The drum is the shell between a toy robot's arm slot and its head. Origin: body's axis at the table; z up, y rearward, mm.

Behind y = 7.4 it meets the base cup at z 33.6, 82.8 across outside and 79 inside. In front, a slot face ends it at z 43.4, its 78.4 skirt rising to z 49.9. Its posts take 2.6 screws at (±19, -19) and (±24.3, 15.3), z 56. A 28 motor centred at y -8 reaches z 63.2.

The head stands at z 66.3, 68.5 across. Its two 2.6 screws run front to back at x ±26, z 72.5, clamping y -10.2 to -7.8. Leads rise around (0, 17), in a 26 x 18 area.

At the rear seam a USB-C plug enters at x 0, a switch knob at x 13 and lamps show at x -13.3.

Loads: 100 N down, 34 N upward at each head screw. 24,000 yearly.

A closed deck lets one shell carry the head and clear the motor. I make it in ABS by injection moulding, with 2 mm walls and a deck underside at z 64.3, 1.1 mm above the motor. An 8 mm shoulder radius leads the 83 mm body in to the neck. Its rim stands 1.2 mm above the deck and centres the head.

Four wells sink from the deck to the posts at z 56, so the screws go in from above and the head hides them. Two lugs, 2.4 mm thick and 8 mm wide at the deck, rise between the head's clamping faces. Their holes are arches, open downward through the deck, so the core forms them without a side slide. Each lug keeps two legs, about 12 mm² in all, so 34 N gives under 3 MPa.

The deck has a 26 x 18 mm window for the leads. The rear openings straddle the seam, so each half of the shell has an open notch.

CAD program (CadQuery, mm):

```python
"""Drum."""

import math
import cadquery as cq

WALL = 2.0
PLATE = 2.0
DRAFT = 1.0
RIB_DRAFT = 0.7
SMALL, LARGE = 2.2, 2.6  # tapping screws
CLEAR = {SMALL: 2.5, LARGE: 2.9}
WELL = {SMALL: 4.8, LARGE: 5.5}
WELL_WALL = 1.3
BODY_R = 41.5
SHOULDER_ROUND = 8
SLOT_MID = 33.6
DRUM_FOOT = 43.4
SHOULDER_Z = 59.6
DECK_Z = 66.3
SLOT_BACK = 5.4
SLOT_CORNER = 3
DRUM_SCREWS = [(-19, -19), (19, -19), (-24.3, 15.3), (24.3, 15.3)]
DRUM_POST_Z = 56
DECK_WINDOW = (0, 17, 26, 18)
EGG = [(33.8, 60), (34.3, 67), (34.9, 78), (35.2, 92), (34.8, 106), (33.1, 117),
       (30.6, 125.5), (28, 132.7), (23.7, 140), (18.9, 145), (12.5, 149), (6.5, 151), (0, 151.7)]
NECK_SCREWS = [(-26, 72.5), (26, 72.5)]
HEAD_SCREW_Z, LUG_T, LUG_W = 10.2, 2.4, 8
BOARD_T = 1.6
PORT_Z = 30.4
LAMPS, LAMP_OPENING = [(-11.6, 35.1), (-15, 33.8)], (6.4, 2.2)  # charging, and on
USB_OPENING = (9.4, 3.7)
POWER_AT = (13, 31.6)
POWER_SIZE = (8.6, 4.4, 4.7)
POWER_TRAVEL = 2
POWER_KNOB = 2


def slope(length, angle=DRAFT):
    return abs(length) * math.tan(math.radians(angle))


def rod(d, z0, z1):
    return cq.Workplane("XY", origin=(0, 0, z0)).circle(d / 2).extrude(z1 - z0)


def boss(d, root, tip):
    """A drafted boss or core pin, d across at its tip."""
    cone = cq.Solid.makeCone(d / 2 + slope(tip - root, RIB_DRAFT), d / 2, abs(tip - root),
                             cq.Vector(0, 0, root), cq.Vector(0, 0, tip - root))
    return cq.Workplane(obj=cone)


def well(screw, root, tip):
    """The outside of a screw well."""
    return boss(WELL[screw] + 2 * WELL_WALL, root, tip)


def well_bore(screw, mouth, tip, floor=PLATE):
    """The inside of a screw well, with the clearance hole through its floor."""
    step = tip - math.copysign(floor, tip - mouth)
    return boss(WELL[screw], mouth, step).union(rod(CLEAR[screw], step, tip))


def rib(x0, x1, y0, y1, root, tip, angle=RIB_DRAFT):
    """A rib or steel blade that narrows from its root."""
    s = slope(tip - root, angle)
    return (
        cq.Workplane("XY", origin=((x0 + x1) / 2, (y0 + y1) / 2, root))
        .rect(x1 - x0, y1 - y0)
        .workplane(offset=tip - root)
        .rect(x1 - x0 - 2 * s, y1 - y0 - 2 * s)
        .loft(ruled=True)
    )


def window(x, y, length, width, z0, z1):
    return (
        cq.Workplane("XY", origin=(x, y, z0))
        .rect(length, width)
        .extrude(z1 - z0)
        .edges("|Z")
        .fillet(min(2.5, width / 2 - 0.2))
    )


def slot_cutter(edge, beyond):
    """What the slot takes out of a shell, from the shell's edge to past its seam."""
    back = SLOT_BACK + PLATE
    return (
        cq.Workplane("YZ")
        .polyline([(-50, edge), (back, edge), (back + slope(beyond - edge), beyond), (-50, beyond)])
        .close()
        .extrude(50, both=True)
        .edges(cq.selectors.NearestToPointSelector((0, back, edge)))
        .fillet(SLOT_CORNER)
    )


def port_openings():
    """Openings for the USB-C socket, the slide switch and the two lamps, astride the seam between base and drum."""
    return (
        cq.Workplane("XZ", origin=(0, 34, 0))
        .moveTo(0, SLOT_MID)
        .slot2D(*USB_OPENING)
        .moveTo(POWER_AT[0], PORT_Z + BOARD_T + POWER_SIZE[2] / 2)
        .rect(POWER_KNOB + POWER_TRAVEL + 0.6, POWER_KNOB + 0.6)
        .moveTo((LAMPS[0][0] + LAMPS[1][0]) / 2, SLOT_MID)
        .slot2D(*LAMP_OPENING)
        .extrude(-10)
    )


def lug_arches():
    """The steel that rises through the deck and forms the lugs' screw holes."""
    r, under = CLEAR[LARGE] / 2, DECK_Z - PLATE
    arches = cq.Workplane("XZ", origin=(0, -HEAD_SCREW_Z - 0.4, 0))
    for x, z in NECK_SCREWS:
        foot = r + slope(z - under)
        arches = (
            arches.moveTo(x - foot, under)
            .lineTo(x + foot, under)
            .lineTo(x + r, z)
            .threePointArc((x, z + r), (x - r, z))
            .close()
        )
    return arches.extrude(-LUG_T - 0.8)


top_r = BODY_R - slope(SHOULDER_Z - DRUM_FOOT)
centre = cq.Vector(top_r - SHOULDER_ROUND, SHOULDER_Z)
seat_r, under = EGG[1][0] + 0.2, DECK_Z - PLATE
neck = (seat_r, centre.y + math.sqrt(SHOULDER_ROUND**2 - (seat_r - centre.x) ** 2))
inner = (centre.x + math.sqrt((SHOULDER_ROUND - WALL) ** 2 - (under - centre.y) ** 2), under)

drum = (
    cq.Workplane("XZ")
    .moveTo(top_r - WALL, SHOULDER_Z)
    .lineTo(BODY_R - WALL, SLOT_MID)
    .lineTo(BODY_R - slope(DRUM_FOOT - SLOT_MID, RIB_DRAFT), SLOT_MID)
    .lineTo(BODY_R, DRUM_FOOT)
    .lineTo(top_r, SHOULDER_Z)
    .radiusArc(neck, -SHOULDER_ROUND)
    .lineTo(seat_r - 0.1, DECK_Z)
    .lineTo(0, DECK_Z)
    .lineTo(0, under)
    .lineTo(*inner)
    .radiusArc((top_r - WALL, SHOULDER_Z), SHOULDER_ROUND - WALL)
    .close()
    .revolve(360, (0, 0, 0), (0, 1, 0))
    .cut(slot_cutter(DRUM_FOOT, SLOT_MID - 1))
    .cut(port_openings())
    .cut(window(*DECK_WINDOW, under, DECK_Z))
)

# Screw wells
for x, y in DRUM_SCREWS:
    drum = drum.union(well(LARGE, under, DRUM_POST_Z).translate((x, y, 0)))
    drum = drum.cut(well_bore(LARGE, DECK_Z, DRUM_POST_Z).translate((x, y, 0)))

# Arched lugs that the head's lower screws clamp
for x, z in NECK_SCREWS:
    drum = drum.union(rib(x - LUG_W / 2, x + LUG_W / 2, -HEAD_SCREW_Z - 0.06, -HEAD_SCREW_Z + LUG_T + 0.06,
                          DECK_Z, z + LUG_W / 2))
drum = drum.cut(lug_arches())

result = drum
```
